Two of these supports carry a cylindrical battery housing above the floor plate of an underwater robot.

Datum: the housing's axis, level, with the support's middle plane across it.
- Housing: 100 mm outside, hard anodised, about 3 kg in all. A rubber strip, 1 mm thick when squeezed, lies between.
- A matching strap closes over the top. Its two M4 screws come down 65 mm either side of the axis, and its ears end 1 mm above the axis.
- Floor: its top is 65 mm below the axis, with 5.5 mm holes 32 mm either side. M5 screws come up from below.
- Along the axis there are 7 mm of room each way, because a screw head stands beside one support.
- The robot is set down hard on concrete: allow 150 N per support in any direction.

Sea water; 200 a year.

The outline is the whole part: a half ring with two ears and a foot. I mill it from 12 mm aluminium plate, which fits the 14 mm of room, and anodise it. At 200 a year a casting pattern isn't worth having.

The seat has a 51 mm radius, for the housing plus squeezed rubber. The ears stop 1 mm below the axis. With the strap's 1 mm that leaves a 2 mm gap, so the screws squeeze the rubber and don't bottom out. The ears are 9 mm thick and threaded M4 right through.

The foot is 78 mm wide. Above the floor screws it is about 25 mm high, enough for M5 threads 12 mm deep with solid metal over them.

From foot to ears the ring is 6 mm thick. If one side alone took the 150 N sideways at axis height, 37 mm above its root, the stress would be 150 x 37/72 = 77 MPa, well below yield. Corners on the ring's outside are rounded 3.5 mm.

The model, in FreeCAD:

```python
"""Pod saddle. The housing's axis lies along z, and +y is up."""

import math
import FreeCAD as App
import Part
from FreeCAD import Vector

SIDES = (-1, 1)  # starboard, port
PITCH = {2: 0.4, 2.5: 0.45, 3: 0.5, 4: 0.7, 5: 0.8, 6: 1, 8: 1.25, 10: 1.5}
PANEL_T = 10  # the floor's thickness
FLOOR_Z = 7
FLOOR_TOP = FLOOR_Z + PANEL_T
POD_Z = 82
POD_D = 100
CLAMP_W = 12
CLAMP_T = 6
LINER_T = 1
CLAMP_GAP = 2
EAR_T = 9
EAR_L = 13
SADDLE_SCREW_X = 32
SADDLE_FOOT = 39
SADDLE_TAP = 12


def tap_drill(d, depth):
    """Diameter and full depth of the core hole for a thread."""
    return round(d - PITCH[d], 2 if d < 3 else 1), depth + 2.5 * PITCH[d]


def tapped(d, depth):
    """The room of a blind tapped hole, from z = 0 down."""
    core, deep = tap_drill(d, depth)
    down = Vector(0, 0, -1)
    thread = Part.makeCylinder(d / 2, depth, Vector(0, 0, 0), down)
    drill = Part.makeCylinder(core / 2, deep, Vector(0, 0, 0), down)
    tip = Part.makeCone(core / 2, 0, 0.3 * core, Vector(0, 0, -deep), down)
    return thread.multiFuse([drill, tip]).removeSplitter()


def clamp_screw_x(d):
    return d / 2 + LINER_T + CLAMP_T + EAR_L - 5


def clamp(d, w, ear_t, ear_end, foot):
    """The lower half of a tube clamp; it stands on a base that far below the axis."""
    inner = d / 2 + LINER_T
    outer = inner + CLAMP_T
    ring = Part.makeCylinder(outer, w, Vector(0, 0, -w / 2))
    ears = Part.makeBox(2 * ear_end, ear_t, w, Vector(-ear_end, -CLAMP_GAP / 2 - ear_t, -w / 2))
    base = Part.makeBox(2 * SADDLE_FOOT, foot - 20, w, Vector(-SADDLE_FOOT, -foot, -w / 2))
    upper = Part.makeBox(3 * d, d, 2 * w, Vector(-1.5 * d, -CLAMP_GAP / 2, -w))
    body = ring.multiFuse([ears, base]).cut(upper).removeSplitter()

    # the corners where the ears and the base meet the ring
    corners = [
        e for e in body.Edges
        if len(e.Vertexes) == 2
        and all(abs(math.hypot(v.X, v.Y) - outer) < 0.01 for v in e.Vertexes)
        and abs(e.BoundBox.ZLength - w) < 0.01
        and abs(e.Length - w) < 0.01
    ]
    body = body.makeFillet(3.5, corners)
    return body.cut(Part.makeCylinder(inner, 2 * w, Vector(0, 0, -w)))


half = clamp(POD_D, CLAMP_W, EAR_T, clamp_screw_x(POD_D) + 5, POD_Z - FLOOR_TOP)

holes = []
for s in SIDES:
    holes.append(Part.makeCylinder(4 / 2, 20, Vector(s * clamp_screw_x(POD_D), 0, 0), Vector(0, -1, 0)))
    tap = tapped(5, SADDLE_TAP)
    tap.Placement = App.Placement(
        Vector(s * SADDLE_SCREW_X, FLOOR_TOP - POD_Z, 0),
        App.Rotation(Vector(1, 0, 0), 90),
    )
    holes.append(tap)

result = half.cut(holes)
Part.show(result)
```
